- Robot cables pass through a steel tube and twist by half a turn each way as the robot turns. This part keeps them off the steel, at both ends and along the way.
- Steel tube: bore 64 mm, length 159 mm, ends square. Its upper end is only 66 mm across outside, its lower end 98 mm.
- Cables: two greased bundles, 26 and 16 mm thick. Just below the tube they bend away sideways; above it they run upright for 100 mm, up to a tie.
- Above the upper end, a bracket stands 38 mm from the axis.
- The part must stay in place without screws, and must go in after the tube is fitted.
- Load: only the rubbing of the cables, for the robot's life.
- Needed: 3,000 a year, two in each robot.

Cables wear where they bend over an edge or rub on one as they twist, so each end of the tube gets a rounded mouth. One liner with a collar at both ends couldn't be pushed in, so two equal ones meet in the middle. Each reaches 79 mm into the tube, which leaves 1 mm between them for tolerance.

I turn them from acetal tube: it slides well on cable jackets and doesn't mind grease. The outside is 64.1 for a light press in the 64 bore. The inside is 60, which leaves a wall of 2 mm and lets the two bundles fill only (26² + 16²) / 60² = 26% of the hole.

The collar is 73 across and 6 high. It stops the liner on the tube's end, and its 6.5 mm of width holds a mouth radius of 5. At 36.5 from the axis it still clears the bracket.

The press alone doesn't keep the lower liner in. Acetal shrinks more than steel, here by 64 × (110 − 12) × 10⁻⁶ = 0.006 mm a degree, so the press of 0.1 is gone when the robot is 16 degrees colder than at assembly, and sooner once the acetal has crept. The upper liner would still rest on its collar, but the lower one would slide down. So the outside has a groove 5 wide and 0.5 deep, 5 mm from the collar. Just before the liner goes in, the groove is filled with neutral-cure silicone sealant, which doesn't rust the tube. The sealant sticks to the clean steel but hardly to acetal, so it holds the liner by the groove's sides.

The twisting cables also rub on the bore's inner end, in the middle of the tube, so its edge has a radius of 1.

CAD program (FreeCAD, mm):

```python
"""Tube liner."""

import math

import FreeCAD as App
import Part
from FreeCAD import Vector

EDGE_BREAK = 0.5
SMALL_EDGE_BREAK = 0.3
RUN_PLAY = 0.1

FLOOR_Z = 68
TUBE_BORE = 64
TUBE_FLANGE_T = 4
TURN_MOTOR_Z = 222

TUBE_L = TURN_MOTOR_Z + 1 - FLOOR_Z
LINER_BORE, LINER_MOUTH_R, LINER_COLLAR, TUBE_ENDS_Z = 60, 5, 6, (FLOOR_Z - TUBE_FLANGE_T, FLOOR_Z + TUBE_L)
LINER_L = (TUBE_ENDS_Z[1] - TUBE_ENDS_Z[0]) / 2 - 0.5
LINER_END_R, SEALANT_Z, SEALANT_DEPTH = 1, (-10, -5), 0.5  # a groove full of silicone sealant locks the liner in the tube
LINER_COLLAR_D = 73


def make_tube_liner():
    bore_r = LINER_BORE / 2
    body_r = (TUBE_BORE + RUN_PLAY) / 2
    groove_r = body_r - SEALANT_DEPTH
    collar_r = LINER_COLLAR_D / 2
    c = SMALL_EDGE_BREAK

    outside = Part.makePolygon([Vector(r, 0, z) for r, z in [
        (bore_r + LINER_END_R, -LINER_L),
        (body_r - c, -LINER_L),
        (body_r, -LINER_L + c),
        (body_r, SEALANT_Z[0] - c),
        (body_r - c, SEALANT_Z[0]),
        (groove_r, SEALANT_Z[0]),
        (groove_r, SEALANT_Z[1]),
        (body_r - c, SEALANT_Z[1]),
        (body_r, SEALANT_Z[1] + c),
        (body_r, 0),
        (collar_r - EDGE_BREAK, 0),
        (collar_r, EDGE_BREAK),
        (collar_r, LINER_COLLAR - c),
        (collar_r - c, LINER_COLLAR),
        (bore_r + LINER_MOUTH_R, LINER_COLLAR),
    ]])

    # The bore, with its rounded mouth and end
    k = 1 - math.sqrt(0.5)
    mouth_low = Vector(bore_r, 0, LINER_COLLAR - LINER_MOUTH_R)
    end_high = Vector(bore_r, 0, -LINER_L + LINER_END_R)
    mouth = Part.Arc(
        Vector(bore_r + LINER_MOUTH_R, 0, LINER_COLLAR),
        Vector(bore_r + k * LINER_MOUTH_R, 0, LINER_COLLAR - k * LINER_MOUTH_R),
        mouth_low,
    ).toShape()
    bore = Part.LineSegment(mouth_low, end_high).toShape()
    end = Part.Arc(
        end_high,
        Vector(bore_r + k * LINER_END_R, 0, -LINER_L + k * LINER_END_R),
        Vector(bore_r + LINER_END_R, 0, -LINER_L),
    ).toShape()

    profile = Part.Face(Part.Wire(outside.Edges + [mouth, bore, end]))
    return profile.revolve(Vector(0, 0, 0), Vector(0, 0, 1), 360)


result = make_tube_liner()
Part.show(result)
```
